- Mounts the front swivel castor of a 15 kg roof machine under a closed bay in the cast chassis.
- Datum: the castor's swivel axis and the bay's machined roof.
- The castor's head has an M6 thread that opens upward; its top face must lie 5 mm below the roof.
- The roof is only 3.5 mm thick over the castor and can't be reached from above. Two solid bosses rise from it 34 mm inboard, one 14 mm behind the axis and one 4 mm ahead.
- The flat seat extends 46 mm inboard, 18 mm outboard, 26 mm back and 16 mm forward, with an 8.5 mm radius in its inner rear corner. In front of it the space is open.
- Load: about 77 N upward, and in a sideways knock as much again at the tread, 47 mm below the roof.
- Rain and dust from below. Quantity: 1,000 a year.

The castor's screw has to enter from above, where the finished chassis is closed. A separate plate solves that: the castor is screwed to it on the bench, and the plate is then fixed from below.

It is 5 mm thick, as the castor's height asks. That takes the countersunk head of an M6 screw, 3.7 mm high, flush with the top, so the plate lies flat on the roof. Two countersunk M5 screws reach the bosses from underneath.

The outline is 55 × 54 mm. It extends 12 mm outboard of the castor's axis, so the wheel load presses the plate against the roof and the screws carry none of it. A 77 N knock outward tips it about that edge, and the screws, 46 mm away, then pull 77 × 47 / 46 = 79 N in all. A knock inward tips it about the inner edge, only 9 mm from the screws, and without the wheel load's help they pull 77 × 47 / 9 = 402 N. Two M5 screws hold several thousand.

A flat shape with three holes is laser-cut, then drilled and countersunk in a jig. Aluminium 6061 is stiff enough, and stands the rain without a coating.

CAD program (OpenSCAD, mm):

```openscad
// Castor plate, where it sits in the machine: x inboard, y forward, z up from the floor.
// The castor's axis stands at x = 82, y = 246; the bay's roof lies at z = 47.

$fn = 96;
eps = 0.01;

CLEAR = [[2, 2.4], [3, 3.4], [4, 4.5], [5, 5.5], [6, 6.6], [8, 9]];  // ISO 273 clearance holes

CASTOR_BAY = [132, 216, 47];  // right wall, rear wall, roof
CASTOR_H = 42;
FRONT_CASTOR = [82, 246, CASTOR_H];
CASTOR_PLATE = [[70, 223], [125, 223], [125, 277], [70, 277]];
CASTOR_PLATE_T = CASTOR_BAY[2] - CASTOR_H;
CASTOR_PLATE_SCREWS = [for (y = [232, 250]) [116, y, CASTOR_H]];

// Straight sides, with rounded corners.
module outline(points, radius) {
    offset(r = radius) offset(delta = -radius) polygon(points);
}

// Clearance hole for an ISO 10642 screw, down from a head at z = 0.
module countersink(m, depth) {
    r = lookup(m, CLEAR) / 2;
    head_r = 1.12 * m;
    rotate_extrude()
        polygon([
            [0, -depth - eps],
            [r, -depth - eps],
            [r, r - head_r],
            [head_r + eps, eps],
            [0, eps]
        ]);
}

difference() {
    translate([0, 0, CASTOR_H])
        linear_extrude(CASTOR_PLATE_T) outline(CASTOR_PLATE, 3);

    for (p = CASTOR_PLATE_SCREWS)
        translate(p) rotate([180, 0, 0]) countersink(5, CASTOR_PLATE_T);

    translate(FRONT_CASTOR + [0, 0, CASTOR_PLATE_T])
        countersink(6, CASTOR_PLATE_T);
}
```
